Frame of a four-wheel classroom robot. Datum: centre of the deck's underside, X forward, Z up.

- Four upright drives, 22.5 x 18.6 mm: axles at x ±50.5, z 1.5; outer faces at y ±71. Each has two M3 holes 17.5 apart at z 22.1, a 4 mm pip at z 13.5, and a shaft standing 9 mm out. It reaches below the deck, is lowered from above, then pushed outward.
- Wheels: inner faces at y ±76; hubs, 9 mm across, reach in to y ±73.5.
- Two cell trays, 58 x 63.5 mm, centred at y ±36.3, each with two M3 screws 46.5 apart in Y.
- Front deck: Raspberry Pi (49 x 58), Arduino Uno, caster (M4, 24 x 30).
- Each corner: sensor arm with M4 pivot, M4 clamp screw 16 mm away, 50 degrees of tilt.
- 1 kg on the deck; frame at most 230 g.
- 2,000 a year.

Deck and drive mounts can be one channel: a laser-cut blank of 2 mm aluminium 5052-H32 with two bends, powder coated. It weighs about 190 g; 1 mm steel would weigh about 280. The laser needs no press tool at 2,000 a year.

The flanges stand outside the drives, so the body is 146 mm wide and stays 3 mm clear of the tyres. Each window is 24 mm wide and starts at y 39. A drive held 10 mm inboard, so that its shaft passes the flange, has its inner face at y 42.4 and still goes through. The window runs up through the bend to z 6.5, past the wheel hub.

The flange is 26.5 mm high, which leaves 2.7 mm above the M3 holes. At each corner the deck narrows and the flange runs on as a free ear, with the pivot hole and a 4.3 mm slot over 62 degrees. Two of the Pi's holes are 5 mm, so that the Uno can share them.

CAD program (build123d, mm):

```python
"""Body."""

from collections import namedtuple
from build123d import *

WHEELBASE, AXLE_Z = 101, 32.5
DECK_Z = 31
BODY_L, BODY_W, SHEET, BEND_R = 220, 146, 2, 2
NOSE_W, ROOT_X = 70, 84
FLANGE_H, LOBE_H, LOBE_RAMP, MID_LOBE_W, EAR_LOBE_X = 26.5, 30.5, 4, 20, 87
EAR_Z, EAR_CHAMFER, EDGE_R = 5.5, 3, 2
PIVOT_X, PIVOT_Z, PIVOT_D = 104.5, 10.5, 4.5
TILT_R, TILT_ANGLE, TILT_W = 16, 62, 4.3  # M4 clamp slot
LOBE_HOLE_XS, LOBE_HOLE_D = (8, PIVOT_X - TILT_R), 4.2
RIM_SLOT_W, RIM_SLOT_IN, END_SLOT_L, BEVEL_SLOT_L, BEVEL_SLOT_AT = 3.6, 4.4, 66, 32, 19.5
WINDOW_W, WINDOW_Y = 24, 39
WINDOW_H = 6.5  # the window runs through the bend and clears the wheel hub
M3_CLEAR, PIP_HOLE_D = 3.4, 4.4
BOARD_HOLE_D, SHARED_HOLE_D, CASTER_HOLE_D = 3.8, 5, 4.2
PI_AT, PI_PITCH = (69, 5), (49, 58)  # Raspberry Pi pattern; its right-hand holes are widened to take the Uno too
UNO_AT, UNO_PITCH = (73, 27.5), 28  # the two end holes of an Arduino Uno
CASTER_AT, CASTER_PITCH = (76.5, 0), (24, 30)
FIX_PITCH = 17.5
FIX_Y = 20.6
Teeth = namedtuple("Teeth", "module count angle shift tip root")  # pressure angle, profile shift, tip and root radius
COARSE_PINION, COARSE_WHEEL = Teeth(0.75, 8, 25, 0.3, 3.9, 2.25), Teeth(0.75, 24, 25, -0.3, 9.55, 7.9)  # gears inside the drive; their centre distance, 12 mm, sets the pip's height above the axle
CENTRES = COARSE_WHEEL.module * (COARSE_PINION.count + COARSE_WHEEL.count) / 2
HOLDER_Y = 36.3
BAY_PITCH = 15.5
BAYS = [BAY_PITCH * (k - 1.5) for k in range(4)]


def deck_plan():
    """The deck from above, out to the outer faces of the flanges."""
    tangent = BODY_W / 2 - SHEET - BEND_R
    corner, root = Vector(BODY_L / 2, NOSE_W / 2), Vector(ROOT_X, tangent)
    along = (root - corner).normalized()
    bevel_slot = corner + along * BEVEL_SLOT_AT + Vector(-along.Y, along.X) * RIM_SLOT_IN
    with BuildSketch() as plan:
        Polygon((0, 0), (corner.X, 0), corner, root, (ROOT_X, BODY_W / 2), (0, BODY_W / 2), align=None)
        with Locations((corner.X - RIM_SLOT_IN, 0)):
            SlotOverall(END_SLOT_L, RIM_SLOT_W, rotation=90, mode=Mode.SUBTRACT)
        with Locations(bevel_slot):
            SlotOverall(BEVEL_SLOT_L, RIM_SLOT_W, rotation=Vector(1, 0).get_signed_angle(along, Vector(0, 0, 1)), mode=Mode.SUBTRACT)
        with Locations((WHEELBASE / 2, WINDOW_Y)):
            Rectangle(WINDOW_W, BODY_W / 2 - WINDOW_Y, align=(Align.CENTER, Align.MIN), mode=Mode.SUBTRACT)
        mirror(about=Plane.XZ)
        mirror(about=Plane.YZ)
        for side, d in ((1, BOARD_HOLE_D), (-1, SHARED_HOLE_D)):
            with Locations((PI_AT[0], PI_AT[1] + side * PI_PITCH[1] / 2)), GridLocations(PI_PITCH[0], 0, 2, 1):
                Circle(d / 2, mode=Mode.SUBTRACT)
        with Locations(UNO_AT), GridLocations(UNO_PITCH, 0, 2, 1):
            Circle(BOARD_HOLE_D / 2, mode=Mode.SUBTRACT)
        with Locations(CASTER_AT), GridLocations(*CASTER_PITCH, 2, 2):
            Circle(CASTER_HOLE_D / 2, mode=Mode.SUBTRACT)
        with GridLocations(0, 2 * HOLDER_Y, 1, 2), Locations((0, BAYS[0]), (0, BAYS[3])):
            Circle(M3_CLEAR / 2, mode=Mode.SUBTRACT)
    return plan.sketch


def flange_profile():
    """A flange from the side, above its bend."""
    tip, foot, axle = BODY_L / 2, SHEET + BEND_R, AXLE_Z - DECK_Z
    with BuildSketch() as side:
        Polygon((0, foot), (ROOT_X, foot), (ROOT_X, EAR_Z), (tip - EAR_CHAMFER, EAR_Z), (tip, EAR_Z + EAR_CHAMFER),
                (tip, LOBE_H - EAR_CHAMFER), (tip - EAR_CHAMFER, LOBE_H), (EAR_LOBE_X, LOBE_H), (EAR_LOBE_X - LOBE_RAMP, FLANGE_H),
                (MID_LOBE_W / 2 + LOBE_RAMP, FLANGE_H), (MID_LOBE_W / 2, LOBE_H), (0, LOBE_H), align=None)
        fillet([v for v in side.vertices() if v.X > 0 and (v.X > ROOT_X or v.Y > EAR_Z)], EDGE_R)
        with Locations((PIVOT_X, PIVOT_Z)):
            Circle(PIVOT_D / 2, mode=Mode.SUBTRACT)
        with BuildLine(mode=Mode.PRIVATE):
            tilt = CenterArc((PIVOT_X, PIVOT_Z), TILT_R, 90, TILT_ANGLE)
        SlotArc(tilt, TILT_W, mode=Mode.SUBTRACT)
        with Locations(*[(x, PIVOT_Z + TILT_R) for x in LOBE_HOLE_XS]):
            Circle(LOBE_HOLE_D / 2, mode=Mode.SUBTRACT)
        with Locations((WHEELBASE / 2, 0)):
            Rectangle(WINDOW_W, 2 * WINDOW_H, mode=Mode.SUBTRACT)
        with Locations((WHEELBASE / 2, axle + CENTRES)):
            Circle(PIP_HOLE_D / 2, mode=Mode.SUBTRACT)
        with Locations((WHEELBASE / 2, axle + FIX_Y)), GridLocations(FIX_PITCH, 0, 2, 1):
            Circle(M3_CLEAR / 2, mode=Mode.SUBTRACT)
        mirror(about=Plane.YZ)
    return side.sketch


plan, profile, foot = deck_plan(), flange_profile(), SHEET + BEND_R
with BuildPart() as body:
    with BuildSketch(Plane.YZ):
        RectangleRounded(BODY_W, LOBE_H, foot, align=(Align.CENTER, Align.MIN))
        with Locations((0, SHEET)):
            RectangleRounded(BODY_W - 2 * SHEET, LOBE_H, BEND_R, align=(Align.CENTER, Align.MIN), mode=Mode.SUBTRACT)
    extrude(amount=BODY_L / 2, both=True)
    extrude(plan, amount=foot, dir=(0, 0, 1), mode=Mode.INTERSECT)
    for y in (BODY_W / 2 - SHEET, -BODY_W / 2):
        extrude(Plane.XZ.offset(-y) * profile, amount=SHEET, dir=(0, 1, 0))

result = body.part
```
